- This is the top of a quadcopter motor's rotor. It links magnet ring, shaft and propeller.
- Heights are from the motor's mounting face, z 0.
- Steel ring: 38 mm outside, bore 34.6 mm, top at z 27.3. It must run true, as the air gap is 0.25 mm.
- Fourteen magnets, 6.2 mm wide, line the ring at radius 16.25 to 17.25, evenly spaced, tops at z 25.
- Stator: radius 16 up to z 25; coils reach z 27.3.
- Shaft: 5.04 mm seat from z 28.5 to 33, above a 6.8 mm collar.
- Propeller: 17 mm hub, its underside at z 33.5, clamped by a nut. It must not slip.
- Loads: 43 N of lift, 0.78 N m, 16,200 rpm.
- The winding below needs air, and the finished rotor must be balanced.
- Dry outdoor use. 12,000 a year.

Runout eats the 0.25 mm air gap, so the ring's spigot and the shaft bore are cut in one chucking. Aluminium 6061-T6 is light, doesn't disturb the magnets' field and turns quickly.

The 34.58 mm spigot reaches down to z 23. Fourteen slots of 6.3 mm in its end make a comb 2 mm deep, which spaces the magnets without a separate jig. Its inner radius of 16.3 mm clears the stator by 0.3 mm.

The underside lies at z 28.5, 1.2 mm over the coils, and gives the shaft 5 mm of bore length up to the propeller's seat. Six windows between six spokes let air in to the copper.

The propeller sits on a 15 mm face with twelve radial grooves, 0.3 mm deep. The ridges between them bite into the hub, so torque doesn't rest on smooth friction alone. A 2 mm hole in each spoke takes balancing putty. Comb, windows and grooves are milled last.

The model, in CadQuery:

```python
"""Motor bell."""

import math
import cadquery as cq

STATOR_H = 14
STATOR_Z = 11
POLES = 14
BELL_D = 38
RING_BORE = 34.6
RING_Z1 = 27.3
MAGNET_W = 6.2
MAGNET_TOP = STATOR_Z + STATOR_H
GLUE = 0.02
COMB_L, COMB_SLOT = 2, MAGNET_W + 0.1  # the spigot ends in a comb that spaces the magnets
BELL_SPIGOT_D, BELL_SPIGOT_Z, BELL_BORE = RING_BORE - GLUE, MAGNET_TOP - COMB_L, 32.6
BELL_UNDER_Z, SCALLOP_Z, RIM_Z, CROWN_Z, PROP_Z = 28.5, 28.3, 30.5, 32, 33.5
PROP_SEAT_D, SPOKES, WINDOW_R, WINDOW_TIP_R, WINDOW_ANGLE = 15, 6, 11.5, 3.3, 24
SPOKE_HOLE, SPOKE_HOLE_R = 2, 14.5  # they take the balancing putty
SERRATIONS, SERRATION_R, SERRATION_W, SERRATION_DEPTH = 12, 6, 1.5, 0.3  # they bite into the propeller's hub
SHAFT_D = 5


def polar(radius, angle):
    return radius * math.cos(math.radians(angle)), radius * math.sin(math.radians(angle))


def turned(points):
    """The half section of a round piece, from (radius, z) corners."""
    return cq.Workplane("XZ").polyline(points).close()


def bell_profile():
    """The top from the bore outward, then the spigot and the underside."""
    bore, seat, rim = SHAFT_D / 2, PROP_SEAT_D / 2, BELL_D / 2
    top = [(bore, PROP_Z), (seat, PROP_Z), (seat + 1, CROWN_Z), (rim - 0.5, RIM_Z), (rim, RIM_Z - 0.5)]
    spigot = [(rim, RING_Z1), (BELL_SPIGOT_D / 2, RING_Z1), (BELL_SPIGOT_D / 2, BELL_SPIGOT_Z + 0.3), (BELL_SPIGOT_D / 2 - 0.3, BELL_SPIGOT_Z)]
    under = [(BELL_BORE / 2, BELL_SPIGOT_Z), (BELL_BORE / 2, BELL_UNDER_Z), (bore + 0.3, BELL_UNDER_Z), (bore, BELL_UNDER_Z + 0.3)]
    return top, spigot, under


def bell_window():
    """Corners of one round-tipped notch between two spokes: mouth, tangent, tip, tangent, mouth."""
    tx, ty = polar(WINDOW_TIP_R, 90 + WINDOW_ANGLE)
    dx, dy = polar(11, WINDOW_ANGLE)
    side = [(WINDOW_R + tx + dx, ty + dy), (WINDOW_R + tx, ty)]
    return side + [(WINDOW_R - WINDOW_TIP_R, 0)] + [(x, -y) for x, y in side[::-1]]


corners = bell_window()
window = (
    cq.Workplane("XY", origin=(0, 0, SCALLOP_Z))
    .moveTo(*corners[1])
    .threePointArc(corners[2], corners[3])
    .lineTo(*corners[4])
    .lineTo(*corners[0])
    .close()
    .extrude(PROP_Z - SCALLOP_Z)
)
serrations = (
    cq.Workplane("XY", origin=(0, 0, PROP_Z))
    .polarArray(SERRATION_R + PROP_SEAT_D / 4, 0, 360, SERRATIONS)
    .slot2D(PROP_SEAT_D / 2 + SERRATION_W, SERRATION_W)
    .extrude(-SERRATION_DEPTH)
)
comb_slot = (
    cq.Workplane("XY", origin=(BELL_BORE / 2, 0, BELL_SPIGOT_Z))
    .rect(BELL_D - BELL_BORE, COMB_SLOT)
    .extrude(COMB_L)
)
spoke_holes = (
    cq.Workplane("XY", origin=(0, 0, BELL_UNDER_Z))
    .polarArray(SPOKE_HOLE_R, 180 / SPOKES, 360, SPOKES)
    .circle(SPOKE_HOLE / 2)
    .extrude(PROP_Z - BELL_UNDER_Z)
)

bell = turned(sum(bell_profile(), [])).revolve(360, (0, 0, 0), (0, 1, 0))
for i in range(SPOKES):
    bell = bell.cut(window.rotate((0, 0, 0), (0, 0, 1), i * 360 / SPOKES))
bell = bell.cut(serrations)
for i in range(POLES):
    bell = bell.cut(comb_slot.rotate((0, 0, 0), (0, 0, 1), i * 360 / POLES))
bell = bell.cut(spoke_holes)

result = bell
```
